- Main mass of a counterweight on a robot's swinging arm. With a 0.20 kg ring on its outer end it must give 0.75 to 0.8 N m about the shoulder.
- Datum: shoulder axis; distances run outward along the stem.
- Seat: a flat 14.8 wide on the arm, at 24.3. A hub flange beside it reaches out to 25.4, from 9.5 off the stem's centre line.
- Fixing: a 25 long M8 stud, half of it in the arm, tightened to 12 N m.
- Ring: bore 36, length 25, slides on from the outer end.
- Room: a beam passes 133.5 above the shoulder axis.
- A hand may push sideways with 150 N at 115.
- Indoors, touched by students. 30 a year.

Within 133 mm of reach only a dense metal gives the moment: aluminium would give about a third. The stem is turned from S235 bar and painted, with the seat, the thread and the outer 25 mm, where the ring goes, masked and left bare. It ends at 128 mm and weighs about 0.67 kg. It adds 0.56 N m to the ring's 0.22 N m.

The inner end is 14 mm across, to sit within the arm's flat and clear the hub flange. It widens as a cone to 26 mm, then steps up to the full diameter at 51 mm. That part measures 35.92 mm, so the ring slides on by hand over bare steel; a coat of paint 0.04 mm thick would take up all the play.

A 150 N push puts 150 × 0.091 = 13.7 N m on the seat. At 12 N m the stud clamps with about 7,500 N, and the seat would open only at some 17 N m. The M8 thread is 17 mm deep, longer than the half stud, so the faces meet first.

The model, in CadQuery:

```python
"""Counterweight stem."""

import cadquery as cq

EDGE = 0.5  # broken edges and lead-ins
WEIGHT_REACH = 128
STEM_SEAT = 24.3
STEM_NECK_D = 14
STEM_CONE = (26, 51)  # diameter at its end, and where that is
STEM_D = 36
STEM_STUD = (8, 25)  # steel, half in the arm and half in the stem
STEM_STUD_DEPTH = 17
SLIP_PLAY = 0.04


def turned(*points):
    """A solid of revolution about z, from its half section (radius, z)."""
    return cq.Workplane("XZ").polyline(points).close().revolve(360, (0, 0), (0, 1))


r = (STEM_D - 2 * SLIP_PLAY) / 2
stem = turned(
    (0, STEM_SEAT), (STEM_NECK_D / 2, STEM_SEAT), (STEM_CONE[0] / 2, STEM_CONE[1]), (r - EDGE, STEM_CONE[1]), (r, STEM_CONE[1] + EDGE),
    (r, WEIGHT_REACH - EDGE), (r - EDGE, WEIGHT_REACH), (0, WEIGHT_REACH),
)
stud_hole = cq.Workplane("XY", origin=(0, 0, STEM_SEAT)).circle(STEM_STUD[0] / 2).extrude(STEM_STUD_DEPTH)

result = stem.cut(stud_hole)
```
